A drone's right aileron is made in two lengths, and only the outer one is driven. This is the inner length, which must pass its air load of about 0.21 N m across the joint. Measure outboard from its inner end and aft from the hinge axis. A wing rib stands 2 mm inboard of zero, and the outer length begins at 260 mm. That length has a 5 mm hole, 8 mm aft of the axis, through a 2 mm wall. A hinge rib 4 mm thick, centred at 244 mm, reaches back to the axis and ends there in an eye of 5.8 mm. A 2 mm pin with a pointed end comes from outboard through everything. The wing's trailing edge lies 78 mm aft at the inner end and 70 mm at the joint. Travel is 20° each way. Build rate: 100 aircraft a year.

With no horn of its own, this piece hangs on the pin and on its neighbour. A peg of 4.8 mm stands 4 mm out of its outer end, 8 mm behind the hinge. Without any help from the glued end faces it would carry 0.21/0.008 = 26 N, or 1.5 MPa in shear. PA12 bears that easily, and printed in powder the piece can be hollow with 1 mm walls.

The hinge rib needs a way in. A slot 5 mm wide cuts right through the nose and ends 4.2 mm behind the axis, so the eye has 0.5 mm on each side and 1.3 mm behind. Walls beside and behind the slot close the hollow again.

The pin's bore is 2.05 mm in the two end walls and 2.3 mm beside the slot. Funnels open outboard, where the pin comes from, ahead of the slot's outer wall and of the inner end wall. A 5 mm hole in the inner end lets the powder out.

CAD program (CadQuery, mm):

```python
"""Right inner aileron, built as the left one and mirrored at the end.

Until then X runs outboard from the aircraft's middle, Y aft and Z up from the leading edge of the wing's root.
The brief's zero, the inner end on the hinge axis, lies at X 880, Y 226, Z 6.8; mirroring turns X to -880.
"""

import math
import cadquery as cq

SIDES = (1, -1)  # upper and lower surface
LEAD_IN = 0.5  # chamfer at the mouths of the pin's bores
# x, lead, trail, thick, camber, edge
ROOT, TIP = (120, 0, 330, 54, 12, 1.1), (1400, 12, 287, 47, 10, 1.1)
AILERON_X = 880
AILERON_SPLIT = 1140
AILERON_KNUCKLE = 1124
AILERON_HINGE = (226, 6.8)
WIRE_D = 2
HINGE_BORE = 2.3
FLAP_WALL = 1
BEARING_BORE, FUNNEL = 2.05, (6, 3)  # reamed bearings take up the play; funnels lead the pin through the hollow flaps


def box(x0, x1, y0, y1, z0, z1):
    return cq.Workplane(origin=(x0, y0, z0)).box(x1 - x0, y1 - y0, z1 - z0, centered=False)


def round_bar(x0, x1, y, z, d):
    return cq.Workplane("YZ", origin=(x0, y, z)).circle(d / 2).extrude(x1 - x0)


def cone(x, y, z, r0, r1, length):
    """A cone that runs from x toward -X."""
    return cq.Workplane(obj=cq.Solid.makeCone(r0, r1, length, cq.Vector(x, y, z), cq.Vector(-1, 0, 0)))


def lead_in(x, y, z, d):
    """Chamfers the mouth of a bore of diameter d."""
    return cone(x + LEAD_IN, y, z, d / 2 + 2 * LEAD_IN, d / 2 - LEAD_IN, 3 * LEAD_IN)


def funnel(x, y, z):
    """Opens a hinge bore toward +X, where the pin comes from."""
    return cone(x, y, z, FUNNEL[0] / 2, WIRE_D / 2, FUNNEL[1])


def foil_point(row, u, side, inset=0):
    """The point (Y, Z) of a NACA four-digit section at the fraction u of its chord."""
    _, lead, trail, thick, camber, edge = row

    def at(v):
        half = 5 * thick * (0.2969 * math.sqrt(v) - 0.126 * v - 0.3516 * v ** 2 + 0.2843 * v ** 3 - 0.1036 * v ** 4) + edge * v
        line = camber * ((0.8 * v - v * v) / 0.16 if v < 0.4 else (0.2 + 0.8 * v - v * v) / 0.36)
        return cq.Vector(lead + v * (trail - lead), line + side * half)

    run = (at(u) - at(u - 1e-6)).normalized()
    return at(u) + cq.Vector(run.y, -run.x) * (inset * side)


def fraction(row, y):
    _, lead, trail, *_ = row
    return (y - lead) / (trail - lead)


def row_at(x):
    return [p + (q - p) * (x - ROOT[0]) / (TIP[0] - ROOT[0]) for p, q in zip(ROOT, TIP)]


def flap_section(x, hinge_y, inset=0):
    """A round nose about the hinge, and the section's own lines behind it."""
    row = row_at(x)
    u0 = fraction(row, hinge_y)
    u1 = 1 - (1 - u0) * 0.25 if inset else 1
    top, bottom = (cq.Vector(hinge_y, foil_point(row, u0, side).y - side * (0.2 + inset)) for side in SIDES)
    nose = (top + bottom) * 0.5 - cq.Vector((top.y - bottom.y) / 2, 0)
    upper, lower = ([foil_point(row, u, side, inset) for u in ((u0 + u1) / 2, u1)] for side in SIDES)
    return (
        cq.Workplane("YZ", origin=(x, 0, 0))
        .moveTo(top.x, top.y)
        .threePointArc(nose, bottom)
        .spline(lower, includeCurrent=True)
        .lineTo(upper[-1].x, upper[-1].y)
        .spline([upper[0], top], includeCurrent=True)
        .wire()
        .val()
    )


def flap_body(x0, x1, hinge_y, inset=0):
    sections = [flap_section(x, hinge_y, inset) for x in (x0, x1)]
    return cq.Workplane(obj=cq.Solid.makeLoft(sections, True))


def flap(span, hinge, knuckle):
    """A hollow flap; each wall that the pin meets from inside has a funnel."""
    (x0, x1), (y, z) = span, hinge
    walls = [x0 + 2, knuckle + 4]

    room = flap_body(x0 + 2, x1 - 2, y, FLAP_WALL)
    room = room.cut(box(knuckle - 4, knuckle + 4, y - 30, y + 5.5, z - 30, z + 30))
    for x in walls:
        room = room.cut(box(x - 1, x + FUNNEL[1], y - 30, y + 4.5, z - 30, z + 30))

    part = (
        flap_body(x0, x1, y)
        .cut(room)
        .cut(box(knuckle - 2.5, knuckle + 2.5, y - 30, y + 4.2, z - 30, z + 30))
        .cut(round_bar(x0, x1, y, z, BEARING_BORE))
        .cut(round_bar(x0 + 8, x1 - 8, y, z, HINGE_BORE))
    )
    for x in walls:
        part = part.cut(funnel(x + FUNNEL[1], y, z))
    for x in (x1, knuckle - 2.5):
        part = part.cut(lead_in(x, y, z, BEARING_BORE))
    return part.cut(round_bar(x0, x0 + 3, y + 8, z, 5))


def make_left_inner_aileron():
    y, z = AILERON_HINGE
    part = flap((AILERON_X, AILERON_SPLIT), AILERON_HINGE, AILERON_KNUCKLE)
    return part.union(round_bar(AILERON_SPLIT - 1, AILERON_SPLIT + 4, y + 8, z, 4.8))  # peg into the outer part


result = make_left_inner_aileron().mirror("YZ")
```
